A robot's two drive wheels sit on a sprung cradle that swings about a crosswise axis. One of these at each side carries that axis on the base plate. 60 a year.

Datum: top of the base plate, under the pivot axis.

- Pivot axis: horizontal, 16 above the plate.
- Pivot: a shoulder screw, 8 mm shoulder 10 long, with an M6 thread 11 long. Its shoulder seats against this part's outer face.
- The cradle's side plate, 6 thick, runs on the shoulder; its middle is 4.2 outside that face.
- The base plate is 6 mm steel, reached from below.
- Motion: about 5 degrees each way.
- Load: 93 N along the floor at full wheel torque; allow three times that for sills.
- Dry, indoors.

With shocks I reckon 280 N, 16 mm above the plate and 4.2 mm outside the block. That is small for solid metal, so the part can be a plain length of flat bar with three threaded holes. I saw it from 50 by 20 aluminium bar, 30 long, and stand it on its sawn end.

The 50 mm side lies along the robot, in the direction of the push. It makes room for two M6 foot screws 30 apart. The push acts 14 mm from the line of these screws and so twists the block with about 4 N m, which puts some 130 N across each screw.

The pivot's M6 hole goes right through the 20 mm thickness, so the 11 mm thread never bottoms and the shoulder always seats. It passes between the foot holes with 9 mm of metal on either side. The foot holes are 16 deep; an M6 × 16 screw through the plate uses 10 of that.

CAD program (FreeCAD, mm):

```python
"""Pivot block."""

import FreeCAD as App
import Part
from FreeCAD import Vector

BASE_Z, BASE_T = 32, 6
BASE_TOP = BASE_Z + BASE_T
PIVOT_Z = 54
BAR = (50, 20)
BLOCK_H = 30
BLOCK_SCREWS = 30
X = Vector(1, 0, 0)
Z = Vector(0, 0, 1)


def drill(d, depth, start, way):
    return Part.makeCylinder(d / 2, depth, start, way)


pivot = Part.makeBox(BAR[1], BAR[0], BLOCK_H, Vector(-BAR[1] / 2, -BAR[0] / 2, 0))
pivot = pivot.cut(drill(6, BAR[1], Vector(-BAR[1] / 2, 0, PIVOT_Z - BASE_TOP), X))
for j in (-1, 1):
    pivot = pivot.cut(drill(6, 16, Vector(0, j * BLOCK_SCREWS / 2, 0), Z))

result = pivot
Part.show(result)
```
